Cameras and scanners of up to 10 kg hang under a survey drone from this part, which itself hangs on four rubber mounts.

- Datum: the part's centre.
- Rubber mounts at (±120, ±98) mm. Each has a 12 mm neck and a groove 6.35 mm high, between 20 mm flanges.
- The payload has four M4 screws at (±30, ±30) mm, put in from below, with nothing to hold from above.
- A flat belly panel lies 6.5 mm above.
- Worst load: a hard touchdown, 430 N at each mount, vertical.
- Every gram costs flight time.
- Outdoor use; the payload is changed often.
- Needed: 400 a year.

Only eight points matter, so the plate is a square ring round the payload's screws with four arms out to the mounts. The ring is 13 mm wide. The mounts' grooves set the thickness at 6.35 mm, which also gives the M4 threads their full length in the plate, with no nuts above.

The arms taper with the bending, from 16 to 7 mm. Bending peaks across the screw holes, where 430 N × 113 mm on 15.8 × 6.35 mm gives about 457 MPa. That rules out softer aluminium; 7075-T6 yields at about 503 MPa. The margin is narrow, so a touchdown test must confirm it.

Each mount sits in a 12 mm hole in a 21 mm eye, which backs the whole of its 20 mm flange. Laser cutting makes the outline, and the four threads are drilled and tapped afterwards.

The model, in build123d:

```python
"""Payload plate. The origin is at the middle of its underside."""

import math
from collections import namedtuple
from build123d import *

BULKHEAD_X = (110, -130)
PAYLOAD_T, PAYLOAD_Y, PAYLOAD_PITCH, PAYLOAD_RING, PAYLOAD_ARM = 6.35, 98, 60, 13, (16, 7)
ISOLATOR_D = 20
ISOLATOR_NECK = 12
SMA_D = 6.35
SMA_PITCH = 25.4 / 36
UP = (0, 0, 1)
PITCHES = {3: 0.5, 4: 0.7, 5: 0.8, SMA_D: SMA_PITCH, 12: 1}
Bore = namedtuple("Bore", "at along d depth tap thread sink ream", defaults=(0, 0, 0, False))


def tapped(at, along, size, thread, depth=None):
    return Bore(at, along, round(size - PITCHES[size], 1), depth or thread + 3 * PITCHES[size], size, thread)


def drill(bores):
    """Drilled, tapped and countersunk holes in the piece that is being built."""
    for b in bores:
        mouth = Plane(b.at, z_dir=b.along)
        add([Solid.make_cylinder(b.d / 2, b.depth, mouth), Solid.make_cone(b.d / 2, 0, 0.3 * b.d, mouth.offset(b.depth))], mode=Mode.SUBTRACT)
        if b.tap:
            add(Solid.make_cylinder(b.tap / 2, b.thread, mouth), mode=Mode.SUBTRACT)
        if b.sink:
            add(Solid.make_cone(b.sink / 2, 0, b.sink / 2, mouth), mode=Mode.SUBTRACT)


def corners(x, y, about=(0, 0)):
    return [(about[0] + i * x, about[1] + j * y) for i in (1, -1) for j in (1, -1)]


def discs(spots, d, on=Plane.XY):
    with BuildSketch(on) as face:
        with Locations(*spots):
            Circle(d / 2)
    return face.sketch


PAYLOAD_SPOTS = corners((BULKHEAD_X[0] - BULKHEAD_X[1]) / 2, PAYLOAD_Y)


def payload_face():
    """Four tapered arms, from a square ring to the isolators' eyes."""
    root, tip = (width / 2 for width in PAYLOAD_ARM)
    with BuildSketch() as face:
        for (x, y), eye in zip(corners(PAYLOAD_PITCH / 2, PAYLOAD_PITCH / 2), PAYLOAD_SPOTS):
            reach = math.dist((x, y), eye)
            with Locations(Location((x, y), math.degrees(math.atan2(eye[1] - y, eye[0] - x)))):
                Polygon((0, -root), (reach, -tip), (reach, tip), (0, root), align=None)
        add([discs(PAYLOAD_SPOTS, ISOLATOR_D + 1), discs(corners(PAYLOAD_PITCH / 2, PAYLOAD_PITCH / 2), 2 * root + 2)])
        Rectangle(PAYLOAD_PITCH + PAYLOAD_RING, PAYLOAD_PITCH + PAYLOAD_RING)
        RectangleRounded(PAYLOAD_PITCH - PAYLOAD_RING, PAYLOAD_PITCH - PAYLOAD_RING, 8, mode=Mode.SUBTRACT)
        add(discs(PAYLOAD_SPOTS, ISOLATOR_NECK), mode=Mode.SUBTRACT)
    return face.sketch


CAMERA_BORES = [tapped((*spot, 0), UP, 4, PAYLOAD_T + 1.5) for spot in corners(PAYLOAD_PITCH / 2, PAYLOAD_PITCH / 2)]  # the camera's four screws go in from below
face = payload_face()
thickness = PAYLOAD_T
bores = CAMERA_BORES

with BuildPart() as piece:
    extrude(face, thickness, dir=UP)
    drill(bores)

result = piece.part
```
